We need the centre section of a servo housing, 30 mm tall, between two moulded covers. Its main duty besides closing the box is cooling the motor.

From the lower face, with x from the middle of the length:
- The motor is a 24.4 mm can on a vertical axis at x = 15.2, and runs from 0.5 mm up to past the upper face. It makes 4.5 W for long periods.
- Both covers are 65.8 × 30 mm outside. Each has a spigot 0.9 mm high, set 0.9 mm in, and hollow 4.5 mm posts at (±29.1, ±11.2) that reach up to 5 mm inside.
- A sensor and wiring need x = −29 to 0 free, 24 mm wide.
- A flat lead of three 1.4 mm cores leaves through the −x end, centred 1.8 mm up, in a rubber grommet.

The tray opening is 66.5 × 31 mm. Volume is 30,000 a year, and there is no money for a complex tool.

Heat decides the material. Everything the motor and the posts need runs straight through the height, so one extruded section in 6063-T6 does it, sawn to length.

A C-shaped cradle, 24.5 mm inside and 2.4 mm thick, merges with both side walls. It faces about 1,700 mm² of the can across 0.05 mm of air. That gap costs only about 1 K per watt, so some 5 K at 4.5 W. The cradle is open toward the near end wall. A closed ring would leave a pocket behind it, just 1.25 mm wide at its middle, needing its own core in the die.

Extrusion alone can't hold that air gap: a width of this size strays by some 0.2 mm either way, and the can has 0.1 mm of play on its diameter. At 24.3 mm the motor wouldn't go in. So the die makes the cradle 23.9 mm inside, and it is bored to 24.5 mm.

Side walls are 2.5 mm and end walls 1.8 mm. Round 4.7 mm channels in the corners, open toward the inside, take the posts with 0.1 mm of play on the radius. That allows an error of 0.2 mm over their 58.2 mm spacing, where an extrusion strays by some 0.4 mm either way. So a 4.7 mm cutter clears each channel from both ends, 5.5 mm deep and in the same clamping as the rebate there.

Milling adds what the section can't: the cradle's finished bore, the channels' true ends, a 1 mm deep rebate at each end, leaving a 0.8 mm rim around the spigots, a lead-in for the motor, and a 6 × 3.6 mm notch for the grommet. Anodising finishes it.

CAD program (FreeCAD, mm):

```python
"""Middle case."""

import math
import FreeCAD as App
import Part
from FreeCAD import Vector

LENGTH = 65.8
WIDTH = 30
CORNER_R = 1
BOTTOM_H = 5.5
CASE_H = 30
LEAD_IN = 0.3
RIM = 0.8
REBATE = 1
REBATE_R = 1.5
MOTOR_X = 15.2
CASE_SCREW_X = 29.1
CASE_SCREW_Y = 11.2
CHANNEL_D = 4.7
CASE_SIDE, CASE_END, CASE_EDGE = 2.5, 1.8, 0.2  # walls
CRADLE_D, CRADLE_WALL, CRADLE_MOUTH = 24.5, 2.4, 38  # the mouth is half the opening, in degrees
LEAD_Z = 7.3
NOTCH_W, NOTCH_H = 6, 2 * (LEAD_Z - BOTTOM_H)
SIDES = (1, -1)
CORNERS = [(a * CASE_SCREW_X, b * CASE_SCREW_Y) for a in SIDES for b in SIDES]


def rise(run, angle):
    return run * math.tan(math.radians(angle))


def centred_box(length, width, height, x=0.0, z=0.0):
    return Part.makeBox(length, width, height, Vector(x - length / 2, -width / 2, z))


def outline(z, height, inset=0.0, radius=CORNER_R):
    """The housing's plan, drawn in all round, as a block that stands at height z."""
    block = centred_box(LENGTH - 2 * inset, WIDTH - 2 * inset, height, z=z)
    uprights = [e for e in block.Edges if abs(e.Vertexes[0].Z - e.Vertexes[1].Z) > 0.01]
    return block.makeFillet(radius, uprights)


def make_cradle():
    """A C-shaped cradle for the motor."""
    reach = CRADLE_D
    centre = Vector(MOTOR_X, 0, 0)
    ring = Part.makeCylinder(CRADLE_D / 2 + CRADLE_WALL, CASE_H, centre)
    ring = ring.cut(Part.makeCylinder(CRADLE_D / 2, CASE_H, centre))
    half = rise(reach, CRADLE_MOUTH)
    mouth = Part.makePolygon([
        centre,
        centre + Vector(reach, -half, 0),
        centre + Vector(reach, half, 0),
        centre,
    ])
    return ring.cut(Part.Face(mouth).extrude(Vector(0, 0, CASE_H)))


def make_channel(x, y):
    channel = Part.makeCylinder(CHANNEL_D / 2, CASE_H, Vector(x, y, 0))
    if x > 0:  # keep the seam in the cavity, clear of the end wall
        channel.rotate(Vector(x, y, 0), Vector(0, 0, 1), 180)
    return channel


def make_middle_case():
    """A box with a channel in each corner and a C-shaped cradle for the motor."""
    case = outline(0, CASE_H)
    rims = [e for e in case.Edges if e.BoundBox.ZLength < 0.01]
    case = case.makeChamfer(CASE_EDGE, rims)

    case = case.cut(centred_box(LENGTH - 2 * CASE_END, WIDTH - 2 * CASE_SIDE, CASE_H))
    for x, y in CORNERS:
        case = case.cut(make_channel(x, y))
    case = case.fuse(make_cradle()).removeSplitter()

    wall_y = WIDTH / 2 - CASE_SIDE
    roots = [
        e for e in case.Edges
        if e.BoundBox.ZLength > CASE_H / 2
        and abs(abs(e.CenterOfMass.y) - wall_y) < 0.01
        and 0 < e.CenterOfMass.x < CASE_SCREW_X - CHANNEL_D
    ]
    case = case.makeFillet(0.4, roots)

    for z in (0, CASE_H - REBATE):  # rebates for the spigots
        case = case.cut(outline(z, REBATE, RIM, REBATE_R))

    lead_in = Part.makeCone(
        CRADLE_D / 2, CRADLE_D / 2 + LEAD_IN, LEAD_IN,
        Vector(MOTOR_X, 0, CASE_H - REBATE - LEAD_IN),
    )
    case = case.cut(lead_in)

    # notch for the grommet
    case = case.cut(centred_box(4 * CASE_END, NOTCH_W, NOTCH_H, x=-LENGTH / 2))
    return case.removeSplitter()


result = make_middle_case()
Part.show(result)
```
